Fingers squeeze this lever toward the grip of a stacker's tiller to choose lift, neutral or lower. Datum: the lever's pivot axis, with the lever pointing sideways out of the tiller's stem.

- Pivot pin: 6 mm. The bushes beside the lever leave 5.3 mm.
- Positions: lift at 22.5° below level, neutral 22° higher, lower at 22.5° above level.
- The stem's wall is 28 mm out. Its slot, 6 mm wide and 45.4 mm high, stops the lever at both ends.
- Grip: a level bar, 26 mm in diameter, its axis 47 mm above the pivot.
- A pull rod beside the lever, joined by a 4 mm pin, must rise about 13 mm over the whole swing against up to 320 N.
- A sprung 8 mm ball, 55 to 100 N with 2.5 mm of stroke, points at the pivot from the side away from the fingers and reaches to 17 mm from it. Lift and neutral must hold by themselves; lower must not.
- 2,000 a year.

Everything this lever does lies in one plane, so it is one laser-cut plate of S355, 5 mm thick, which fits between the bushes and through the slot.

The pull rod's hole is 17.5 mm from the pivot: 2 x 17.5 x sin 22.5° = 13.4 mm of lift. With the fingers at about 110 mm, 320 N on the rod takes 320 x 17.5 / 110 = 51 N.

The hub has a 17 mm radius, on which the ball rests. A ridge about 2 mm high stands midway between the lift and neutral positions. The ball lies at one foot of it or the other and must be pushed over to change. Past neutral the hub is plain, so lower doesn't latch.

The blade is 18 mm high at its root, to meet the slot's ends. Further out it bends down. A straight blade would strike the grip before the end of its swing; this one clears it by about 6 mm. Tumbling rounds the edges for the fingers, and powder coat follows.

The part in OpenSCAD (millimetres):

```openscad
// Control lever. The detent's ball lies at one foot of the ridge on its hub to lift, and at the other for neutral.

$fn = 96;

LEVER_T = 5;
LEVER_ROOT = 18;
LEVER_PIN_D = 6;
NEUTRAL = 22;
LEVER_SWING = 45;
CAM_R = 17;
CAM_FLANK = 45;
DETENT_BALL_D = 8;
PULL_ARM = 17.5;
PULL_PIN_D = 4;

ARC_STEPS = 16; // segments in each rounded corner

r = LEVER_ROOT / 2;
ridge = 180 + (LEVER_SWING - NEUTRAL) / 2;
slope = CAM_FLANK + NEUTRAL / 2;
crest = ((CAM_R + DETENT_BALL_D / 2) * cos(CAM_FLANK) - DETENT_BALL_D / 2) / cos(slope);

function unit(v) = v / norm(v);

// The arc that rounds corner p, between its neighbours a and b.
function arc(a, p, b, radius) =
    let (
        u = unit(a - p),
        v = unit(b - p),
        half = acos(u * v) / 2,
        inward = unit(u + v),
        centre = p + inward * radius / sin(half),
        middle = atan2(-inward[1], -inward[0]),
        sweep = sign(cross(v, u)) * (180 - 2 * half)
    )
    [for (i = [0 : ARC_STEPS])
        let (angle = middle + sweep * (i / ARC_STEPS - 0.5))
        centre + radius * [cos(angle), sin(angle)]];

// A polygon; a third number rounds that corner.
module outline(corners) {
    n = len(corners);
    xy = [for (corner = corners) [corner[0], corner[1]]];
    polygon([
        for (i = [0 : n - 1])
            each len(corners[i]) == 3
                ? arc(xy[(i + n - 1) % n], xy[i], xy[(i + 1) % n], corners[i][2])
                : [xy[i]]
    ]);
}

module lever() {
    outline([
        [0, r], [0, -r], [45, -r, 30], [88, -22, 60],
        [131, -44, 3], [135, -36, 3], [93, -8, 80], [48, r, 50]
    ]);
}

module cam() {
    rotate(ridge)
        outline([[crest, 0, 0.5], [crest - 5, 5 / tan(slope)], [crest - 5, -5 / tan(slope)]]);
}

module hub() {
    circle(r = CAM_R);
}

module holes() {
    circle(d = LEVER_PIN_D + 0.3);
    translate([PULL_ARM, 0])
        circle(d = PULL_PIN_D);
}

linear_extrude(LEVER_T)
    difference() {
        // fillets where the lever and the cam meet the hub
        offset(r = -1) offset(delta = 1)
            union() {
                lever();
                hub();
                cam();
            }
        holes();
    }
```
